- Front half of the cover round a powered left knee. Datum: knee axis; x from the patient's midline, y backward, z up.
- Drive plate: front edge at x 340, y -84.5, with M4 threads at z 42 and 85. Below the knee axis the drive is a round of 58 mm radius.
- Shank: two 8 mm plates, from x 214 and x 272, swing behind y -52.
- Rods, 18 mm at x 300 and 12 mm with a 16 mm clip at x 218, both at y -66, run through up and down. The lid must come off with them in place.
- Clamping lever: 13 mm hub at x 282, z 125. Behind it a 21 mm cotter, with its face at y -80, must be free to rise by 4.5 mm and no further.
- Length scale, x 233 to 258, is read against the lid's edge at z 43.
- Label: 80 x 24 mm, above the lever.
- The patient's thigh ends at x 182.
- Wiped with disinfectant; 30 a year.

At 30 a year a mould makes no sense, and the shape wraps round rods and drive, which vacuum forming can't follow. So the lid is printed in PA12 powder with a 2.5 mm wall, and painted so that it wipes clean.

At the rods it parts from the rear half in their plane; beside them its foot reaches further back. Each rod then lies in two half-round openings, of 10 and 10.5 mm radius, and the lid lifts straight off forward once the lever and two M4 screws are out. The slot for the shank's inner plate would end the inboard part of the foot at x 212, just where the side of the 12 mm rod lies, with no clearance on its way past. So that part is cut back to x 211, which leaves 1 mm as at the other rod.

Its inner face lies at y -84.5, flat on the drive plate's edge, and just 4.5 mm in front of the cotter. The lever's hole is 15 mm: the hub passes, the cotter doesn't. So the lid is also the cotter's stop.

The window for the scale ends at z 43, and that edge is the pointer. A field 0.6 mm deep takes the label. The inner side starts at x 186, 4 mm clear of the thigh.

The model, in build123d:

```python
"""Knee lid left."""

import math
from collections import namedtuple
from functools import cache
from build123d import *

CLEAR = {3: 3.4, 4: 4.5, 5: 5.5, 6: 6.6, 8: 9, 10: 11, 16: 17.5}  # ISO 273 clearance holes
LINK_X = (214, 272)
LINK_T = 8
OUTPUT_X = 280
DRIVE_T = 10
SENSOR_T = 12
Reducer = namedtuple("Reducer", "d length output_d output_r flange_r screws turn stop_r")
REDUCERS = {"Hip": Reducer(126, 52, 91, 36, 57, 8, -18, 39), "Knee": Reducer(112, 43, 76, 28.5, 50, 6, 0, 43)}  # flat strain wave units 40 and 32
HIP_DRIVE_X, KNEE_DRIVE_X = (OUTPUT_X + reducer.length + SENSOR_T for reducer in REDUCERS.values())
ROD_Y, OUTER_ROD, INNER_ROD = -66, (300, 18), (218, 12)  # x, diameter
LENGTH_STEP = 5
LEVER_X = 282
KNEE_GUIDE = 125
SCALE_X = (233, 258)
SCALE_Z = (-52, 46)
COVER_WALL, COVER_FRONT, ROD_WAYS = 2.5, -87, [(OUTER_ROD[0], 10), (INNER_ROD[0], 10.5)]  # ways: x, radius
KNEE_COVER_X, KNEE_COVER_TOP, KNEE_COVER_BACK, KNEE_LIP = (186, 398), 170, 78, -20
KNEE_LID_SCREWS = (42, 85)
KNEE_TUB_SCREW_X = (224, 275)
KNEE_TUB_SCREW_Z = 52
KNEE_IN = 250
KNEE_OUT = 300
KNEE_BAR_Z = 141
LABEL_W = 80
KNEE_LABEL_Z = (137, 161)
PANEL_SEAM = ((228, 333), (50, 200))
LID_CREASE = 8
RECESS = 0.6
Y = Vector(0, 1, 0)
Z = Vector(0, 0, 1)
UP = (Align.CENTER, Align.CENTER, Align.MIN)


def at_y(y, points):
    return [(x, y, z) for x, z in points]


def oblong(u, v, r):
    return [(u[0] + r, v[0] + r, r), (u[1] - r, v[0] + r, r), (u[1] - r, v[1] - r, r), (u[0] + r, v[1] - r, r)]


def grown(chain, by):
    return [(u, v, r + by) for u, v, r in chain]


def taut(chain, closed):
    """Lines and arcs of a string led anticlockwise round circles; a negative radius turns it the other way."""
    runs = []
    for a, b in zip(chain, chain[1:] + chain[:closed]):
        turn = math.atan2(b[1] - a[1], b[0] - a[0]) - math.acos((a[2] - b[2]) / math.dist(a[:2], b[:2]))
        out = Vector(math.cos(turn), math.sin(turn))
        runs.append(Edge.make_line(Vector(a[:2]) + out * a[2], Vector(b[:2]) + out * b[2]))
    edges = []
    for run, after in zip(runs, runs[1:] + runs[:closed]):
        edges += [run, Edge.make_tangent_arc(run @ 1, run % 1, after @ 0)]
    return edges if closed else edges + runs[-1:]


def outline(chain):
    return Face(Wire(taut(chain, True)))


def block(x, y, z, mode=Mode.ADD):
    with Locations((min(x), min(y), min(z))):
        Box(abs(x[1] - x[0]), abs(y[1] - y[0]), abs(z[1] - z[0]), align=Align.MIN, mode=mode)


def span(size, middle=0):
    return middle - size / 2, middle + size / 2


def pegs(points, way, d, length, mode=Mode.ADD):
    with Locations(*[Plane(origin=p, z_dir=way) for p in points]):
        Cylinder(d / 2, length, align=UP, mode=mode)


def holes(points, way, d, depth):
    pegs(points, way, d, depth, Mode.SUBTRACT)


SCALE_TICKS = [(SCALE_Z[1] - 3 - LENGTH_STEP * k, 7 if k % 2 else 12) for k in range(19)]  # height, length


def lofted(plane, rows):
    with BuildPart() as lump:
        for at, chain in rows:
            with BuildSketch(plane.offset(at)):
                add(outline(chain))
        loft(ruled=True)
    return lump.part


def knee_skin(inset):
    side = [(COVER_FRONT + 26, -6, 26), (-30, -33, 30), (22, -23, 40), (KNEE_COVER_BACK - 40, 0, 40),
            (KNEE_COVER_BACK - 18, KNEE_COVER_TOP - 18, 18), (COVER_FRONT + 22, KNEE_COVER_TOP - 22, 22)]
    first, last = KNEE_COVER_X
    rows = ((first + inset, 8 + 0.4 * inset), (first + 9 + 0.4 * inset, inset), (last - 34, inset), (last - 6 - 0.4 * inset, 7 + inset), (last - inset, 14 + 0.4 * inset))
    return lofted(Plane.YZ, [(x, grown(side, -less)) for x, less in rows])


def rod_ways():
    for x, r in ROD_WAYS:
        holes([(x, ROD_Y, -100)], Z, 2 * r, 300)


@cache
def knee_shell():
    with BuildPart() as shell:
        add(knee_skin(0))
        add(knee_skin(COVER_WALL), mode=Mode.SUBTRACT)
        rod_ways()
        for x in LINK_X:
            block((x - 2, x + LINK_T + 2), (ROD_Y, 100), (-100, 44), Mode.SUBTRACT)  # the shank swings here
        block((SCALE_X[0] - 1, SCALE_X[1] + 1), (-100, ROD_Y), (-100, SCALE_TICKS[0][0]), Mode.SUBTRACT)  # the scale is read at this edge
        block(LINK_X, (ROD_Y, ROD_Y + 18), (-100, 0), Mode.SUBTRACT)  # only for the rear half, which draws off backward
        block((OUTPUT_X, sum(ROD_WAYS[0])), (ROD_Y, KNEE_LIP), (-100, 0), Mode.SUBTRACT)
        block((INNER_ROD[0] - INNER_ROD[1] / 2 - 1, LINK_X[0]), (ROD_Y, KNEE_LIP), (-100, 0), Mode.SUBTRACT)  # the lid's foot passes the inner rod with 1 mm to spare
        holes([(KNEE_DRIVE_X + DRIVE_T / 2, COVER_FRONT, z) for z in KNEE_LID_SCREWS], Y, CLEAR[4], 5)
        holes([(LEVER_X, COVER_FRONT, KNEE_GUIDE)], Y, 15, 5)
        holes(at_y(KNEE_COVER_BACK, KNEE_TUB_POINTS), -Y, CLEAR[4], 5)
        holes([(x, KNEE_COVER_BACK, KNEE_BAR_Z) for x in (KNEE_IN, KNEE_OUT)], -Y, 21.6, 5)
    return shell.part


KNEE_TUB_POINTS = [(KNEE_DRIVE_X + DRIVE_T / 2, KNEE_TUB_SCREW_Z)] + [(x, KNEE_BAR_Z) for x in KNEE_TUB_SCREW_X]


def knee_lid_room(gap):
    """The lid parts at the rods, but inboard and outboard of them its foot reaches back to y -20."""
    with BuildPart() as room:
        with BuildSketch(Plane.YZ):
            Polygon((-100, -100), (KNEE_LIP + gap, -100), (KNEE_LIP + gap, -40), (ROD_Y + gap, 6), (ROD_Y + gap, 200), (-100, 200), align=None)
        extrude(amount=500)
        block((LINK_X[0] - 2, sum(ROD_WAYS[0])), (ROD_Y + gap, 0), (-100, 10), Mode.SUBTRACT)
    return room.part


def label_field(reach):
    return outline(oblong(span(LABEL_W, LEVER_X), reach, 3))


def knee_lid_marks():
    """The label's field, the seam round the lever's panel, the crease below it and the strip down the outer edge."""
    with BuildPart() as marks:
        with BuildSketch(Plane.XZ.offset(-ROD_Y)):
            add(outline(oblong(*PANEL_SEAM, 5)))
            add(outline(grown(oblong(*PANEL_SEAM, 5), -1.5)), mode=Mode.SUBTRACT)
            add(label_field(KNEE_LABEL_Z))
            add(outline(oblong((200, 360), span(2, LID_CREASE), 0.5)))
            add(outline(oblong((369, 388), (-4, 144), 4)))
        extrude(amount=30)
        add(knee_skin(RECESS), mode=Mode.SUBTRACT)
    return marks.part


@cache
def make_knee_lid_left():
    with BuildPart() as lid:
        add(knee_shell())
        add(knee_lid_room(-0.2), mode=Mode.INTERSECT)
        add(knee_lid_marks(), mode=Mode.SUBTRACT)
    return lid.part


result = make_knee_lid_left()
```
